The front left corner of a floor grinder needs a painted cover that also houses a work lamp. From the floor under the motor, x left, y rearward, z up: the lamp is 114 by 76 mm and 44 mm deep, its face centred at (218, -158, 386), its foot held by one M6 screw at (218, -136, 321) with the cable 36 mm inboard. A frame horn offers an M4 thread at (258, -102, 337), facing forward. A 20 mm spigot passes at x 229, z 250, through a 25 mm sleeve, and a peg behind the cover plugs into the machine's shell at y 135, z 480. Stay within x 358, ahead of y 330, behind y -200, and between z 210 and 700. It gets knocks, spray and vibration, and 300 are made a year.

A cover this size in 300 pieces doesn't pay for an injection mould, so it is vacuum formed from ABS, which takes paint and knocks, with a 3.5 mm wall. That is the mean: the formed face is nearly twice its opening, so the sheet starts at 6 to 7 mm, and the pocket comes out thinner than the rest.

It wraps round a corner, so neither straight forward nor straight sideways would release it. I turn the pull 30 degrees from sideways towards the front, and both faces leave the tool.

The lamp sits in a pocket formed into the same sheet. Its floor and roof lean apart by 6 degrees each towards the front, which leaves 3 degrees along the turned pull, still enough for release, and its mouth is rounded so the sheet doesn't thin at a sharp edge. The pocket's floor carries the lamp's foot, with a second hole for the cable, and its back wall lies against the frame's horn for the M4 screw.

The outline is cut on a router. Along the rear edge it leaves a lip of the forming flange, up to about 5 mm wide and drawn 2.5 mm thick, which stiffens that edge; the front, top and bottom edges are plain. The flange hardly stretches, so the real lip is thicker than drawn. The spigot's 25 mm hole is drilled. Its sleeve and the peg are separate ABS pieces, glued to the cover, and aren't in this program.

The part in CadQuery (millimetres):

```python
"""Left cheek: the cover, drawn about the brief's origin but turned 30 degrees about z, anticlockwise from above, so that x is the way it leaves its tool."""

import math
import cadquery as cq

X, Y = cq.Vector(1, 0, 0), cq.Vector(0, 1, 0)


def sin(angle):
    return math.sin(math.radians(angle))


def cos(angle):
    return math.cos(math.radians(angle))


def tan(angle):
    return math.tan(math.radians(angle))


PLATE_X, PLATE_T = 254, 8
NOTCH_X, NOTCH_Y, NOTCH_LOW, NOTCH_HIGH, NOTCH_DRAFT, NOTCH_LIP = 156, -106, 324, 428, 6, 6
LAMP_X = 218
LAMP_FOOT_Y, LAMP_LEAD = -136, -36
LAMP_FOOT = cq.Vector(LAMP_X, LAMP_FOOT_Y, NOTCH_LOW + (LAMP_FOOT_Y - NOTCH_Y) * tan(NOTCH_DRAFT))
LAMP_UP = cq.Vector(0, -sin(NOTCH_DRAFT), cos(NOTCH_DRAFT))
CASTOR_AT, CASTOR_HOLE = (229, 250), 25
CHEEK_BOLT = (PLATE_X + PLATE_T / 2, 337)  # behind the lamp, into a horn on the arm
CHEEK_WALL = 3.5
CHEEK_TURN = 30
CHEEK_BASE, CHEEK_RIM, CHEEK_LIP = 110, 161, 2.5  # the lip is what stays of the flange
FOOT = [(40, -190), (100, -191), (162, -191), (226, -178), (288, -136), (329, -73), (344, 0), (337, 75), (318, 145), (272, 195)]
PEAK = [(200, 96), (236, 92), (256, 94), (270, 101), (280, 112), (286, 127), (289, 145), (288, 164), (280, 185), (254, 206)]
CHEEK_ROWS = [(185, FOOT), (255, FOOT), (320, FOOT),
              (385, [(40, -190), (100, -190), (162, -186), (227, -171), (288, -130), (329, -69), (345, 3), (339, 82), (320, 155), (272, 203)]),
              (450, [(55, -160), (115, -163), (172, -162), (230, -148), (287, -112), (326, -55), (343, 14), (339, 92), (322, 165), (272, 210)]),
              (510, [(95, -108), (152, -116), (198, -116), (243, -106), (288, -76), (323, -27), (339, 35), (337, 105), (322, 173), (272, 214)]),
              (570, [(150, -35), (200, -46), (234, -48), (265, -42), (294, -20), (318, 18), (332, 68), (332, 122), (319, 178), (272, 214)]),
              (620, [(190, 38), (236, 30), (262, 30), (283, 37), (299, 53), (312, 78), (320, 110), (320, 145), (311, 182), (268, 212)]),
              (656, PEAK)]
CHEEK_EDGE = [[(-121, 389), (-96, 422), (-71, 452), (-40, 481), (-9, 506), (32, 535), (83, 569), (124, 593), (167, 616), (223, 639), (264, 646), (297, 631), (315, 590), (319, 520), (312, 420), (303, 330), (294, 268), (268, 233), (215, 225),
               (130, 223), (60, 222), (0, 222), (-45, 224), (-68, 230), (-80, 244)], [(-80, 244), (-100, 315), (-121, 389)]]  # seen the way it leaves its tool
CHEEK_HOLES = [  # diameter, place, direction, depth
    (CASTOR_HOLE, cq.Vector(CASTOR_AT[0], -180, CASTOR_AT[1]), Y, 30),
    (7, LAMP_FOOT, -LAMP_UP, CHEEK_WALL + 1),
    (7, LAMP_FOOT + X * LAMP_LEAD, -LAMP_UP, CHEEK_WALL + 1),
    (6, cq.Vector(CHEEK_BOLT[0], NOTCH_Y, CHEEK_BOLT[1]), Y, CHEEK_WALL),
]


def eased(points, steps):
    """The smooth curve that a polygon guides (a cubic B-spline): its points and its directions."""
    ring = [points[0] * 2 - points[1], *points, points[-1] * 2 - points[-2]]
    spots = [(i, k / steps) for i in range(len(ring) - 3) for k in range(steps)] + [(len(ring) - 4, 1)]

    def blend(i, weights):
        return sum((p * w for p, w in zip(ring[i:i + 4], weights)), cq.Vector())

    return ([blend(i, [(1 - t) ** 3 / 6, (3 * t ** 3 - 6 * t * t + 4) / 6, (3 * t * (1 + t - t * t) + 1) / 6, t ** 3 / 6]) for i, t in spots],
            [blend(i, [-(1 - t) ** 2, 3 * t * t - 4 * t, 1 + 2 * t - 3 * t * t, t * t]) for i, t in spots])


def smooth_rows(net, wall, steps):
    """Points on the smooth surface that a net of level rows guides, each row anticlockwise from above. With wall: that far inside it."""
    rows = [eased(row, steps) for row in net]
    columns = [(*eased(list(points), steps), eased(list(ways), steps)[0]) for points, ways in zip(zip(*(r[0] for r in rows)), zip(*(r[1] for r in rows)))]
    grid = [[place[k] - along[k].cross(up[k]).normalized() * wall for place, up, along in columns] for k in range(len(columns[0][0]))]
    for k in (0, -1):
        level = grid[k][len(columns) // 2].z
        grid[k] = [cq.Vector(p.x, p.y, level) for p in grid[k]]
    return grid


def skin(net, wall=0.0):
    """A solid lofted through open rows; its back is flat."""
    sections = []
    for row in smooth_rows(net, wall, 2):
        curve = cq.Edge.makeSpline(row, parameters=[float(i) for i in range(len(row))])
        sections.append(cq.Wire.assembleEdges([curve, cq.Edge.makeLine(row[-1], row[0])]))
    return cq.Workplane(obj=cq.Solid.makeLoft(sections))


def cheek_frame(x, y, z=0):
    """A place on the machine in the left cheek's own frame, whose x is the way it leaves its tool."""
    return cq.Vector(x * cos(CHEEK_TURN) - y * sin(CHEEK_TURN), x * sin(CHEEK_TURN) + y * cos(CHEEK_TURN), z)


def cheek_body(wall=0.0):
    net = []
    for z, plan in CHEEK_ROWS:
        row = [cheek_frame(x, y, z) for x, y in plan]
        net.append([cq.Vector(CHEEK_BASE - 30, row[0].y - 20, z), *row, cq.Vector(CHEEK_BASE - 30, row[-1].y + 20, z)])
    return skin(net, wall)


def lamp_notch(wall):
    """The pocket for a lamp, larger by wall. Roof and floor lean apart for draft."""
    slope, grow = tan(NOTCH_DRAFT), wall / cos(NOTCH_DRAFT)
    plan = [(NOTCH_X - wall, -260), (420, -260), (420, NOTCH_Y - 146 * tan(24) + wall / cos(24)),
            (274 + wall * tan(12), NOTCH_Y + wall), (NOTCH_X - wall, NOTCH_Y + wall)]
    side = [(-270, NOTCH_LOW - 164 * slope - grow), (-90, NOTCH_LOW + 16 * slope - grow),
            (-90, NOTCH_HIGH - 16 * slope + grow), (-270, NOTCH_HIGH + 164 * slope + grow)]
    return (
        cq.Workplane("XY", origin=(0, 0, 280)).polyline(plan).close().extrude(200)
        .intersect(cq.Workplane("YZ", origin=(100, 0, 0)).polyline(side).close().extrude(350))
        .edges().filter(lambda e: e.Center().y > -250 and e.Center().x < 410)
        .fillet(4 + wall)
        .rotate((0, 0, 0), (0, 0, 1), CHEEK_TURN)
    )


def cheek_form(wall=0.0):
    form = cheek_body(wall).cut(lamp_notch(wall))
    # the notch's mouth is the only opening within a face
    mouth = [e for f in form.faces().vals() for w in f.innerWires() for e in w.Edges()]
    return form.newObject(mouth).fillet(NOTCH_LIP - wall)


def cheek_edge():
    return cq.Workplane("YZ", origin=(CHEEK_RIM, 0, 0)).spline(CHEEK_EDGE[0]).spline(CHEEK_EDGE[1]).wire()


def drill(part, holes):
    for d, at, along, depth in holes:
        tool = cq.Workplane(cq.Plane(at - along * 0.5, normal=along)).circle(d / 2).extrude(depth + 1)
        part = part.cut(tool.rotate((0, 0, 0), (0, 0, 1), CHEEK_TURN))
    return part


def make_left_cheek():
    flange = cq.Workplane("XY", origin=(CHEEK_RIM - 1, -200, 200)).box(CHEEK_LIP + 1, 600, 480, centered=False)
    cheek = (
        cheek_form()
        .union(flange)
        .intersect(cheek_edge().extrude(250))
        .cut(cheek_form(CHEEK_WALL))
    )
    return drill(cheek, CHEEK_HOLES)


result = make_left_cheek()
```
